- Catches litter over 4 mm from the jet of air and dirty water that enters a suction tank, so that it can't block the drain.
- Datum: the stop inside the inlet bend's outlet, on which the pipe end seats. The outlet is level. The bend clamps a 40 mm pipe end, 14 mm deep, with a hand nut.
- The tank's roof is 33 mm above the pipe's axis, and near the inlet a sloping floor comes to within 42 mm below it.
- The user takes it out by hand through an opening of 256 × 100 mm in the roof and tips it out. The opening lies over the basket: along the outlet it runs from 132 mm behind the datum to 124 mm beyond it, and at least 45 mm to each side. Its closed lid is 45 mm above the pipe's axis.
- The water must drain at once, even with part of the basket covered.
- The inlet's bore is 32.6 mm.
- Detergent, grit, and suction up to 12 kPa all round. 300 a year.

The basket needs a round spigot, thin walls and many slots in one piece. Sintered PA12 gives that without a mould and stands detergent and knocks.

The spigot is 40 mm across with the inlet's 32.6 mm bore, and 16 mm long to fill the clamp. The box behind it is 86 × 70 × 80 mm, from 42 mm above the axis to 38 mm below. It clears the floor by 4 mm, and its rim stands in the opening, at least 10 mm from the sides. It ends 102 mm beyond the datum, which leaves 22 mm to draw the spigot 14 mm out of the clamp before the basket lifts out.

Its top is open for emptying, and the tank's own lid closes it. The jet also spreads up the far wall: a rim kept under the roof, at 26 mm, would leave a 19 mm gap below that lid, and litter would go over it. At 42 mm the gap is 3 mm, too narrow for litter over 4 mm, yet the lid has room to give under suction. Air and water can still leave there when litter shuts the slots. But the round spigot can turn in the clamp: at 1.6° the gap on one side reaches 4 mm, and at about 5° the other side meets the lid. So the user must set the rim parallel to the opening's edges before tightening the nut.

The far wall is plain, so the jet breaks on it. Nine slots, 3 mm wide, run across the floor and 56 mm up both sides. They open about 4,600 mm², five and a half times the inlet's 835 mm², and the side slots still drain when litter covers the floor. Walls are 2.5 mm.

CAD program (FreeCAD, mm):

```python
"""Debris basket. Its spigot is clamped in the inlet's elbow. The jet breaks on its plain far wall, and the water falls through the slots."""

import FreeCAD as App
import Part
from FreeCAD import Vector

STANDPIPE_D = 40
STANDPIPE_WALL = 3.7
ELBOW_SOCKET = 14
BASKET = (86, 70, 80)
BASKET_TOP = 42  # the rim stands in the tank's opening, 3 under its closed lid, so that litter can't leave over it
BASKET_WALL = 2.5
BASKET_SLOTS = (9, 3, 7.5)
X = Vector(1, 0, 0)


def slab(w, h, r, u, z, height):
    """A block about (u, 0) that stands on z, with its upright edges rounded."""
    block = Part.makeBox(w, h, height, Vector(u - w / 2, -h / 2, z))
    return block.makeFillet(r, [e for e in block.Edges if e.BoundBox.ZLength > height / 2])


(long, wide, high), (count, slot, pitch), neck = BASKET, BASKET_SLOTS, ELBOW_SOCKET + 2
middle, floor = -neck - long / 2, BASKET_TOP - high

spigot = Part.makeCylinder(STANDPIPE_D / 2, neck, Vector(-neck, 0, 0), X)
spigot = spigot.makeChamfer(0.8, [e for e in spigot.Edges if abs(e.CenterOfMass.x) < 0.01])
basket = slab(long, wide, 8, middle, floor, high).fuse(spigot).removeSplitter()

basket = basket.cut(slab(long - 2 * BASKET_WALL, wide - 2 * BASKET_WALL, 8 - BASKET_WALL, middle, floor + BASKET_WALL, high))
bore_depth = neck + BASKET_WALL + 1
basket = basket.cut(Part.makeCylinder(STANDPIPE_D / 2 - STANDPIPE_WALL, bore_depth + 2, Vector(-bore_depth, 0, 0), X))
for k in range(count):
    x = middle + (k - (count - 1) / 2) * pitch
    basket = basket.cut(Part.makeBox(slot, wide, 0.7 * high, Vector(x - slot / 2, -wide / 2, floor)))

result = basket.removeSplitter()
Part.show(result)
```
